- The front panel of a charcoal drawer that slides out through the end wall of a round grill. It closes the opening, stops the drawer, and carries its fittings.
- Datum: the drum's axis; x right, y up, seen from outside.
- Opening: a circle of radius 206 mm, cut off at y = -25 and y = -181. The wall round it is flat to radius 219. A catch on the wall starts at y = -15.
- Behind the panel: a steel brace (x ±144, y -133 to -30) with a window for the damper's air (92 mm wide, 72 mm high, centred at 0, -90), a 7 mm hole for the lock's screw, and M6 nuts at x = ±125, y = -46 and -102 for the pull handle, and the pan's lip with M6 nuts at ±65, -166.
- On the panel: a lock on an M5 screw at -55, -48, and an air damper on an M5 screw at 0, -92. The damper is a 98 mm disc with four 40° openings between radii 12 and 43. Shut, they are centred at -4° and every 90° from there; a 45° turn opens them.
- Pull: 150 N. Hot, outdoors. 20,000 a year.

The panel must lie flat on the wall to shut off air, and the damper must lie flat on the panel. I keep it a plain plate with no folds: DC01, 1.5 mm, blanked, pierced and painted with silicone paint. The brace behind it takes the handle's 150 N, so the sheet needn't be thicker.

- **Outline:** a circle of radius 213 mm, cut straight at y = -19. It laps the opening by 7 mm round the curve and 6 mm along the top, stays on the flat of the wall, and passes 4 mm under the catch. Below the sill the curve simply runs on.
- **Air openings:** the same four sectors as the damper's, centred at 41° and every 90° from there. Shut, the disc covers each with 5° to spare at both sides; after 45° they line up fully.
- **Holes:** 7 mm for the six M6 screws, which gives play to align panel, brace and pan. The two pivots get 5.3 mm, to keep lock and damper in place.

The model, in CadQuery:

```python
"""Drawer front."""

import math
import cadquery as cq

G16 = 1.52
M6_HOLE = 7
M5_HOLE = 5.3
VENT_Z = -92
VENT_IN = 12
VENT_OUT = 43
VENT_ARC = 40
DAMPER_POSE = -4
FRONT_R, FRONT_TOP = 213, -19
PAN_SCREWS = ((-65, -166), (65, -166))
PULL_X = 125
PULL_Z = -74
PULL_SCREW = 28
PULL_SCREWS = [(x, PULL_Z + z) for x in (-PULL_X, PULL_X) for z in (-PULL_SCREW, PULL_SCREW)]
LOCK_PIVOT = (-55, -48)


def vents(turn):
    """Four sector openings round a pivot."""
    half = math.radians(VENT_ARC / 2)
    c, s = math.cos(half), math.sin(half)
    one = (
        cq.Workplane("XY")
        .moveTo(VENT_IN * c, -VENT_IN * s)
        .lineTo(VENT_OUT * c, -VENT_OUT * s)
        .threePointArc((VENT_OUT, 0), (VENT_OUT * c, VENT_OUT * s))
        .lineTo(VENT_IN * c, VENT_IN * s)
        .threePointArc((VENT_IN, 0), (VENT_IN * c, -VENT_IN * s))
        .close()
        .extrude(G16)
        .edges("|Z")
        .fillet(G16)
    )
    return [one.rotate((0, 0, 0), (0, 0, 1), turn + 90 * i) for i in range(4)]


half_width = math.sqrt(FRONT_R**2 - FRONT_TOP**2)

front = (
    cq.Workplane("XY")
    .moveTo(-half_width, FRONT_TOP)
    .threePointArc((0, -FRONT_R), (half_width, FRONT_TOP))
    .close()
    .extrude(G16)
    .edges("|Z")
    .fillet(4)
)

for vent in vents(45 + DAMPER_POSE):
    front = front.cut(vent.translate((0, VENT_Z, 0)))

front = (
    front.faces(">Z")
    .workplane(origin=(0, 0, 0))
    .pushPoints([*PULL_SCREWS, *PAN_SCREWS])
    .hole(M6_HOLE)
    .faces(">Z")
    .workplane(origin=(0, 0, 0))
    .pushPoints([LOCK_PIVOT, (0, VENT_Z)])
    .hole(M5_HOLE)
)

result = front
```
